- Supplies 120 V, 60 Hz from a 500 VA control transformer: 4.2 A continuous, and 14.4 A for 0.2 s when switches are thrown.
- It surrounds one leg of a steel core, 60 × 32 mm, of which 95% is steel. Design for 1.5 T peak.
- The core closes 60 mm to each side of the winding's middle.
- Round it stands an insulating tube with a bore of 83 × 57 mm and corners of 11.5 mm radius, on the same axis.
- Epoxy is cast round everything and must fill at least 2 mm on every side.
- Two leads of 2.5 mm wire are soldered on at one end, 36 mm to either side of the axis.
- Air outside the casting: −40 to 55 °C.
- 200 a year are wanted.

The core sets the turns: 120/(4.44 × 60 × 1.5 × 0.00182) = 165. I wind them in layers from 1.4 mm enamelled copper wire. At 4.2 A that carries 4.2/1.54 = 2.7 A/mm², modest for a coil buried in resin. The 37 m of wire has about 0.42 Ω at 20 °C and 0.55 Ω at 100 °C, so a 14.4 A pulse costs 6 V cold and 8 V hot.

Over a length of 100 mm about 66 turns lie side by side, so 165 need three layers, or 4.5 mm. The wall is 6 mm, which leaves room for insulation between them. Both leads are at one end and the third layer finishes away from it, so the wire's end runs back over the layers, along one side wall. With 0.1 mm of film between the layers and under that wire, the wall is 6.3 mm thick there, and 2.2 mm is left for resin outside it. The length stops 10 mm short of the core at each end.

The bore is 66 × 40 mm, 3 and 4 mm clear of the leg, and the outside is 78 × 52 mm, 2.5 mm inside the tube. Resin can fill both gaps. The outer corners have a 9 mm radius, concentric with the tube's. The side walls are centred 36 mm from the axis, where the leads meet them.

The part in build123d (millimetres):

```python
"""Secondary winding."""

import math
from functools import cache
from build123d import *

T = 2.66  # sets the default depth of pierce, which this part doesn't use
VT_COIL_Z = 110
X = Vector(1, 0, 0)
Y = Vector(0, 1, 0)


def outline(points, plane=Plane.XY):
    """A closed sketch; a third number rounds that corner."""
    if sum(a[0] * b[1] - b[0] * a[1] for a, b in zip(points, points[1:] + points[:1])) < 0:
        points = points[::-1]
    corners = []
    for before, (x, y, *radius), after in zip(points[-1:] + points, points, points[1:] + points[:1]):
        p = Vector(x, y)
        a, b = ((Vector(*q[:2]) - p).normalized() for q in (before, after))
        if radius:
            r, half = radius[0], math.radians(a.get_angle(b)) / 2
            corners.append([p + a * (r / math.tan(half)), p + (a + b).normalized() * (r / math.sin(half) - r), p + b * (r / math.tan(half))])
        else:
            corners.append([p])
    edges = []
    for this, following in zip(corners, corners[1:] + corners[:1]):
        if len(this) == 3:
            edges.append(Edge.make_three_point_arc(*this))
        if (this[-1] - following[0]).length > 1e-6:
            edges.append(Edge.make_line(this[-1], following[0]))
    return plane * Face(Wire(edges))


def pierce(plane, places, wide, high=None, r=0, depth=2 * T):
    """Round holes, or windows with corners of radius r, to depth on both sides of the plane."""
    with BuildSketch(plane) as sketch:
        with Locations(*places):
            if high is None:
                Circle(wide / 2)
            elif 2 * r >= min(wide, high):
                SlotOverall(max(wide, high), min(wide, high), rotation=90 * (high > wide))
            elif r:
                RectangleRounded(wide, high, r)
            else:
                Rectangle(wide, high)
    extrude(sketch.sketch, depth, both=True, mode=Mode.SUBTRACT)


def rounded(wide, high, r, at=(0, 0)):
    return [(at[0] + a * wide / 2, at[1] + b * high / 2, r) for a, b in ((-1, -1), (1, -1), (1, 1), (-1, 1))]


VT_COIL = Plane((0, 0, VT_COIL_Z), X, -Y)


def ring_core(plane, wide, high, r, build, long):
    """An even band round an eye of wide x high."""
    with BuildPart() as band:
        extrude(outline(rounded(wide + 2 * build, high + 2 * build, r + build), plane), long / 2, both=True)
        pierce(plane, [(0, 0)], wide, high, r, long)
    return band.part


@cache
def make_secondary_winding():
    """165 turns of 1.4 wire: 1.5 T at 120 V. Its axis runs along y, and its middle lies 110 above the origin."""
    return ring_core(VT_COIL, 66, 40, 3, 6, 100)


result = make_secondary_winding()
```
